The drive end of a modular food belt has two toothed wheels on one shaft, turned by a chain wheel outside the frame. 60 shafts a year.

Datum: belt centre line; positive toward the chain side.

- Belt wheels: bore 20 mm, bores and hubs from ±65 to ±110 mm
- Bearings: bore 20 mm, from ±129 to ±149 mm, locked by set screws
- Chain wheel: bore 20 mm, from 153 to 178 mm, teeth at 158 mm
- All three wheels have keyways for 6 x 6 x 20 mm keys (DIN 6885), and a set screw that presses on the key and holds the wheel along the shaft
- A guard's inner face lies at 183 mm
- Torque 9.2 N·m at 186 rpm; chain pull 400 N
- The teeth of both belt wheels must line up across the belt
- Wheels and bearings slide on by hand; wet room

All the bores are 20 mm, so the shaft is plain 20 mm bright bar in stainless 304, without shoulders. It is sawn, keyways are milled, and it is ground 0.04 mm under size so that everything slides on.

It runs from -150 to 180 mm: 1 mm past the far bearing, 2 mm past the chain wheel and 3 mm short of the guard.

Three keyways, 20 mm long and 3.5 mm deep, lie at ±98 and 166 mm, under the hubs. They are milled along one line, which sets both belt wheels to the same angle.

Strength is no issue. The chain pulls 19 mm outside the bearing's middle: 400 x 19 = 7,600 N·mm over 785 mm³ is 10 MPa in bending, and the torque adds 6 MPa in shear.

CAD program (OpenSCAD, mm):

```openscad
// Head shaft.

$fn = 96;

SHAFT_PLAY = 0.04;  // ground off stock bar
WHEEL_Y = 80;
SHAFT_D = 20;
CHAIN_Y = 158;
SHAFT_Y = [-150, 180];

// DIN 6885
KEY = 6;
KEY_L = 20;
KEYWAY_DEPTH = 3.5;
KEY_Y = [-WHEEL_Y - 18, WHEEL_Y + 18, CHAIN_Y + 8];

eps = 0.01;

// Round-ended slot along the shaft, its floor at x = 0
module keyway() {
    rotate([0, 90, 0])
        linear_extrude(KEYWAY_DEPTH + eps)
            hull()
                for (side = [-1, 1])
                    translate([side * (KEY_L - KEY) / 2, 0])
                        circle(d = KEY);
}

difference() {
    translate([0, 0, SHAFT_Y[0]])
        cylinder(d = SHAFT_D - SHAFT_PLAY, h = SHAFT_Y[1] - SHAFT_Y[0]);

    for (y = KEY_Y)
        translate([SHAFT_D / 2 - KEYWAY_DEPTH, 0, y])
            keyway();
}
```
